Between the inner ring of a small ball bearing and its seat in an aluminium block, something must hold the bearing off so that its outer ring spins freely. The bearing has a 6 mm bore with 0.15 mm corners and may be touched only out to 7.4 mm diameter; the seat is a flat recess 8.4 mm across, and the floor round it stands 0.6 mm higher, facing the outer ring. An M4 screw passes through the stack and clamps it with 3.1 kN, and 18,000 pieces a year are needed for dry indoor use.

A flat washer does this job, and at 18,000 a year it is pierced and blanked from strip.

Thickness sets the running gap: 1 mm less the 0.6 mm step leaves 0.4 mm behind the outer ring. The outside is 7.4 mm, all that the inner ring allows, and sits in the recess with 0.5 mm all round. The bore is 4.2 mm, which passes the M4 screw and keeps as much face as possible.

The ring touches only between 6.3 and 7.4 mm diameter, about 12 mm². Under 3.1 kN that is some 260 MPa, too much for soft aluminium, so the washer is C45 steel. On the block's side it spreads the same force over about 29 mm², or 110 MPa.

CAD program (FreeCAD, mm):

```python
"""Spacer."""

import FreeCAD as App
import Part
from FreeCAD import Vector

ABUTMENT_D = 7.4  # the most that may bear on the inner ring of a 686ZZ
SPACER_BORE, SPACER_T = 4.2, 1

spacer = Part.makeCylinder(ABUTMENT_D / 2, SPACER_T)
bore = Part.makeCylinder(SPACER_BORE / 2, SPACER_T + 2, Vector(0, 0, -1))

result = spacer.cut(bore)
Part.show(result)
```
